In each side wall of a pool robot's body is a slot, 28.6 mm wide, through which a sealed motor block is lowered. Design the piece that closes it round the motor shaft, holds the block's seal boss down and carries one fixing of the side panel.

Take the shaft axis and the wall's outer face as datum. The shaft is 8 mm thick and the seal boss about 28 mm, ending 0.5 mm inside the face. The slot's round foot is centred on the shaft; its open top is 98 mm up, and another part fills the top 25 mm. A pinion of 19 mm radius is already on the shaft, and its hub starts 3.3 mm out. Body bosses with 3.3 mm pilots stand 12 mm out, 33 mm up and 30 mm to each side. The panel seats 33 mm out and up, in the middle, bringing 67 N upward and 90 N outward. Pool water, 20,000 a year.

The pinion is in the way, so this piece can't go on from the side. It drops in from above, behind the pinion, and its shaft opening is a 10 mm slot that is open at the foot. Only 3.3 mm is free there, which sets the plate at 2.5 mm.

The plate is 38 mm wide and 104 mm high and overlaps the slot on both sides. A curved lip reaches 3 mm into the slot and sits over the seal boss. Two ears step out 12 mm to the body's bosses, above the pinion.

The panel's screw goes into a 9 mm post. An upright fin supports its first 14 mm, so 67 N acts on a free length of 16.5 mm: 1,100 N mm, or about 18 MPa, 20 with the pull. ASA carries that and matches the body. The ears' edges lean 3 degrees, so the two mould halves shut on each other and no slide is needed.

CAD program (CadQuery, mm):

```python
"""Omega bridge. Drops over the drive shaft, shuts the slot in the body and holds the seal's boss down.

X points out of the wall and Z up. The wall's outer face is at X = 162, and the shaft's axis at Y = 0, Z = 132.
"""

import math
import cadquery as cq

THIN = 2.5
DRAFT = 0.75
SIDES = (1, -1)
ROOT_R = 1.2
SHUT_OFF = 3  # the lean of faces along which one half of a mould shuts on the other
PILOT = 0.8  # of a thread-forming screw's diameter
PANEL_SCREW_Z, PANEL_SCREW_X = 165, 195
MODULE = 2
PINION_TEETH = 17
GEAR_TEETH = 39
GEAR_Z = 76
MOTOR_Z = GEAR_Z + MODULE * (PINION_TEETH + GEAR_TEETH) / 2
TUB_X = 162
BRIDGE_SCREW_Y, BRIDGE_SEAT_X = 30, 174
SHAFT_D = 8
SEAL = (8, 22, 7)  # seat for a rotary shaft seal to ISO 6194
SHAFT_SLOT = SEAL[1] / 2 + 3.3  # half the slot in the body that takes the seal's boss


def across(x, z):
    """Workplane at x, with Y to the right and Z up, and its origin at height z."""
    return cq.Workplane("YZ", origin=(x, 0, z))


def lean(height, draft=DRAFT):
    return height * math.tan(math.radians(draft))


def peg(at, way, length, d, draft=DRAFT):
    """A boss, pin or hole that is d across at its start and narrows by its draft."""
    return cq.Solid.makeCone(d / 2, d / 2 - lean(length, draft), length, cq.Vector(*at), cq.Vector(*way))


def polar(r, angle):
    return r * math.cos(math.radians(angle)), r * math.sin(math.radians(angle))


def bridge_band():
    """The room that the bridge's two raised ears take."""
    half = BRIDGE_SCREW_Y + 7
    profile = cq.Sketch().rect(2 * half, 20).vertices().fillet(5)
    return across(TUB_X, PANEL_SCREW_Z).placeSketch(profile).extrude(BRIDGE_SEAT_X + THIN - TUB_X, taper=SHUT_OFF)


face, r, web = TUB_X + THIN, SHAFT_SLOT - 0.1, BRIDGE_SCREW_Y - 7

# Ears
half = [
    (TUB_X, web - 0.4),
    (BRIDGE_SEAT_X, web),
    (BRIDGE_SEAT_X, 40),
    (BRIDGE_SEAT_X + THIN, 40),
    (BRIDGE_SEAT_X + THIN, web - THIN),
    (face, web - THIN - 0.4),
]
ears = (
    cq.Workplane("XY", origin=(0, 0, PANEL_SCREW_Z))
    .polyline(half + [(x, -y) for x, y in reversed(half)])
    .close()
    .extrude(12, both=True)
    .edges(
        cq.selectors.BoxSelector(
            (BRIDGE_SEAT_X - 0.1, -web - 0.1, PANEL_SCREW_Z - 1),
            (BRIDGE_SEAT_X + 0.1, web + 0.1, PANEL_SCREW_Z + 1),
        )
    )
    .fillet(ROOT_R)
    .intersect(bridge_band())
)

# Plate, and the saddle behind it
bottom, top = MOTOR_Z - 19, 217
plate = (
    cq.Sketch()
    .rect(38, top - bottom)
    .vertices("<Y")
    .fillet(12)
    .reset()
    .vertices(">Y")
    .fillet(3)
)
part = across(TUB_X, (bottom + top) / 2).placeSketch(plate).extrude(THIN, taper=1)
saddle = (
    across(TUB_X, MOTOR_Z)
    .moveTo(*polar(r, 35))
    .lineTo(*polar(r + 2, 35))
    .threePointArc(polar(r + 2, 90), polar(r + 2, 145))
    .lineTo(*polar(r, 145))
    .threePointArc(polar(r, 90), polar(r, 35))
    .close()
    .extrude(-3)
)

# Panel screw's boss and its ribs
boss = peg((face, 0, PANEL_SCREW_Z), (1, 0, 0), PANEL_SCREW_X - face, 9)
cross_rib = across(face, PANEL_SCREW_Z).rect(2 * (web - 1.5), 2).extrude(BRIDGE_SEAT_X + THIN - face, taper=0.55)
upright_rib = across(face, PANEL_SCREW_Z + 4).rect(1.8, 28).extrude(14, taper=0.55)
part = part.union(saddle).union(ears).union(boss).union(cross_rib).union(upright_rib)

# Inside corners between the plate, webs, ribs and boss
corners = cq.selectors.BoxSelector(
    (face - 0.1, 2 - web, PANEL_SCREW_Z - 9), (BRIDGE_SEAT_X, web - 2, PANEL_SCREW_Z + 9)
)
upright_foot = cq.selectors.BoxSelector(
    (face - 0.1, -2, PANEL_SCREW_Z - 11), (face + 0.1, 2, PANEL_SCREW_Z + 19)
)
part = part.edges(corners + upright_foot).fillet(1)

# Screw holes
part = part.cut(
    across(BRIDGE_SEAT_X, PANEL_SCREW_Z)
    .pushPoints([(s * BRIDGE_SCREW_Y, 0) for s in SIDES])
    .circle(4.5 / 2)
    .extrude(THIN)
)
part = part.cut(peg((PANEL_SCREW_X, 0, PANEL_SCREW_Z), (-1, 0, 0), PANEL_SCREW_X - face, 4 * PILOT + 0.1, 0.55))

# Slot for the shaft
gap = SHAFT_D / 2 + 1
slot = cq.Sketch().rect(2 * gap, 30 + gap).vertices().fillet(gap - 0.5)
part = part.cut(across(TUB_X, MOTOR_Z + (gap - 30) / 2).placeSketch(slot).extrude(THIN, taper=-1))

result = part
```
